The pedestal of a large robot arm needs a foot that spreads its load onto a concrete floor; 300 are needed a year. Measured from the pedestal's centre, a box of upright walls 12 mm thick, 952 by 1,202 mm outside, is welded on top, and ten M20 anchors stand in two rows 645 mm to either side, 375 mm apart along each row, the middle ones on the cross axis. The arm can tip the pedestal sideways with 63 kN m, which is 9.8 kN of pull on each anchor of a row; the foot may cover 1.5 by 1.75 m, and the shop air carries oil mist.

When the arm tips the box, the walls pull the foot up and the anchors hold it down outside them, so it works as a ledge in bending. I cut it from 20 mm S235 plate, which welds readily to the walls. From anchor to wall is 169 mm, so 9.8 kN makes 1.66 kN m. Spread over the 375 mm between anchors, that is about 66 MPa, and the corner anchors bend the plate about as much across the box's corner. This leaves the foot stiff as well as strong.

The outline is 1,370 by 1,570 mm, which leaves 35 to 40 mm from each anchor's centre to the edge. The anchor holes are 22 mm, so the plate drops over studs that stand slightly off. Inside the walls the plate carries little, so an opening of 760 by 1,000 mm takes out 119 kg and still leaves a rim of at least 84 mm inside them. Its corners have a 60 mm radius. A laser cuts outline, opening and holes in one go; the upper outer edge gets a 0.5 mm chamfer, and paint follows after welding.

The part in FreeCAD (millimetres):

```python
"""Floor plate."""

import FreeCAD as App
import Part
from FreeCAD import Vector

EDGE = 0.5  # chamfer of turned edges and of large plates
CLEARANCE = {3: 3.4, 4: 4.5, 5: 5.5, 6: 6.6, 8: 9, 10: 11, 12: 13.5, 16: 17.5, 20: 22, 24: 25}
FLOOR_W, FLOOR_L, FLOOR_T = 1370, 1570, 20
ANCHOR_X, ANCHOR_PITCH = 645, 375


def centred(w, h, r):
    block = Part.makeBox(w, h, FLOOR_T, Vector(-w / 2, -h / 2, 0))
    return block.makeFillet(r, [e for e in block.Edges if e.BoundBox.ZLength > FLOOR_T / 2])


ANCHORS = [(side * ANCHOR_X, k * ANCHOR_PITCH) for side in (-1, 1) for k in range(-2, 3)]

plate = centred(FLOOR_W, FLOOR_L, 10)
plate = plate.makeChamfer(EDGE, [e for e in plate.Edges if e.CenterOfMass.z > FLOOR_T - 0.01])

opening = centred(760, 1000, 60)
holes = [Part.makeCylinder(CLEARANCE[20] / 2, FLOOR_T, Vector(x, y, 0)) for x, y in ANCHORS]

result = plate.cut([opening] + holes)
Part.show(result)
```
